Each side of a laboratory detector has an upright channel for sample tubes, and this strip closes it; one part serves both sides, so 2,000 are needed a year. Measured from the bench, the channel's middle and the case's side face, the channel is 23 mm wide and 10 mm deep, runs up to the roof at 243 mm, and has a 2.5 mm thick floor with windows 16.4 mm wide and 6 mm high at heights of 40 and 210 mm, while a boss 6 mm high at 81 mm stands 6 mm into it from one edge and comes within 3.6 mm of the side face. The user pulls the strip off by hand, with about 10 N, to reach the tubes; near the foot, 1/16 inch tubes leave on the left 15 mm above the bench, and on the right a 12 mm wide drain spout reaches up to 18 mm.

Clipped on and pulled off without tools, the strip has its spring legs moulded in. ABS bends far enough for that. The section is a shallow U, 22 mm wide with 2 mm walls, which leaves 1 mm of play in the channel.

Two pairs of legs, 1.6 mm thick, pass the windows. They measure 17.4 mm across the barbs, so each leg flexes 0.5 mm in a 16.4 mm window. Over the 11 mm from root to barb tip that strains it by 1.5 × 1.6 × 0.5 / 11² = 1.0%. The barbs' backs slope at 45°, so a pull releases them.

The side walls have 9 mm notches at three heights. Two let the mould reach under the barbs, and the third clears the boss.

An arch at the foot, 16 mm wide and reaching 26 mm above the bench, lets the tubes out on the left and leaves the spout open on the right, so one part fits both sides. The face carries 123 shallow dimples.

The part in CadQuery (millimetres):

```python
"""Tubing cover. Its face lies on y = 0, and its legs point to +y."""

import cadquery as cq

SIDES = (-1, 1)

HALF = 130
TOP = 243
DRAFT = 0.6
SHUT = 3
CHANNEL = 120
CATCH = (123.4, 81)
STRIP_W = 22
STRIP_T = 2
STRIP_Z = (5.1, TOP)
ARCH_W = 16
ARCH_TOP = 26
STRIP_D, STRIP_ROOT = HALF - CHANNEL - 0.3, 0.8
DIMPLE_D, DIMPLE_DEEP, DIMPLE_PITCH, DIMPLE_ROWS, DIMPLE_TOP = 4, 0.3, 5, 41, 233
BARBS_Z, BARB_X, BARB_DEPTHS, BARB = (40, 210), 8.1, (12.4, 12.6), 0.6


def strip_plane(z=0):
    """The plane of the strip's open side, which looks toward its face."""
    return cq.Workplane("XZ", origin=(0, STRIP_D, z))


ball = (DIMPLE_D**2 / 4 + DIMPLE_DEEP**2) / (2 * DIMPLE_DEEP)

part = strip_plane((TOP + 5) / 2).rect(STRIP_W, TOP + 5).extrude(STRIP_D, taper=DRAFT)
inside = (
    strip_plane((TOP + 5) / 2)
    .rect(STRIP_W - 2 * STRIP_T, TOP + 5)
    .extrude(STRIP_D - STRIP_T, taper=DRAFT)
    .faces("<Y")
    .edges("|Z")
    .fillet(STRIP_ROOT)
)
ends = (
    strip_plane(sum(STRIP_Z) / 2)
    .rect(2 * STRIP_W, STRIP_Z[1] - STRIP_Z[0])
    .extrude(STRIP_D, taper=SHUT)
)
part = part.cut(inside).intersect(ends)

for z in (*BARBS_Z, CATCH[1]):
    part = part.cut(strip_plane(z).rect(STRIP_W + 4, 9).extrude(STRIP_D - STRIP_T, taper=SHUT))

part = part.cut(cq.Workplane("XZ").slot2D(2 * ARCH_TOP, ARCH_W, 90).extrude(-STRIP_T))

for s in SIDES:
    for z, deep in zip(BARBS_Z, BARB_DEPTHS):
        leg = (
            cq.Workplane("ZX", origin=(s * (BARB_X - 0.8), STRIP_T, z))
            .rect(5, 1.6)
            .extrude(deep + 7 - STRIP_T, taper=DRAFT)
        )
        # its 45 degree back lets go at about 10 N
        barb = (
            cq.Workplane("XY", origin=(0, 0, z))
            .polyline([
                (s * (BARB_X - 1), deep - 1),
                (s * (BARB_X + BARB), deep + BARB),
                (s * (BARB_X - 1), deep + 5),
            ])
            .close()
            .extrude(2, both=True)
        )
        part = part.union(leg).union(barb)

dimples = (
    cq.Workplane("XZ", origin=(0, DIMPLE_DEEP - ball, DIMPLE_TOP - (DIMPLE_ROWS - 1) * DIMPLE_PITCH / 2))
    .rarray(DIMPLE_PITCH, DIMPLE_PITCH, 3, DIMPLE_ROWS)
    .sphere(ball, direct=(0, 0, -1), angle1=70, angle2=90, combine=False)
)

result = part.cut(dimples)
```
